- Remembers the height of a guide wheel, so that the wheel doesn't drop when its clamp is opened.
- It sits round a 28 mm plated steel rod and rests on the flat top of the clamp, where the rod comes through.
- The rod, with its wheel, hangs from it: about 3.5 kg, or 35 N.
- The user moves it along the rod by up to 140 mm with a hand tool and must find it at a glance.
- A 30 mm washer on the rod's top end limits its way up.
- Dry warehouse; 300 needed a year.

With only 35 N to carry, strength doesn't choose the material. Aluminium turns quickly and can be anodised blue, which sets the ring apart from the plated rod.

The bore is 28.1 mm, so it slides by hand. One M5 set screw fixes it anywhere along the rod. The outside is 38 mm, which makes the wall 4.95 mm: a 5 mm long screw fills it, with thread as deep as the screw is thick, and hardly stands out. The same wall gives the ring a seat about 4 mm wide on the clamp.

A height of 10 mm leaves 2.5 mm of metal above and below the screw hole. The edges are chamfered 0.5 mm, so they neither scrape the rod nor cut fingers. The ring is turned and bored from bar, then drilled and tapped from one side.

CAD program (CadQuery, mm):

```python
"""Height ring."""

import cadquery as cq

LEAD_IN = 0.5
ROD_D = 28
HEIGHT_RING = (38, 10)


def ring(outside, bore, length, edge):
    return (
        cq.Workplane("XY")
        .circle(outside / 2)
        .circle(bore / 2)
        .extrude(length)
        .edges("%CIRCLE")
        .chamfer(edge)
    )


def collar(outside, length):
    screw = cq.Workplane("XZ", origin=(0, 0, length / 2)).circle(2.5).extrude(outside)  # set screw M5
    return ring(outside, ROD_D + 0.1, length, LEAD_IN).cut(screw)


result = collar(*HEIGHT_RING)
```
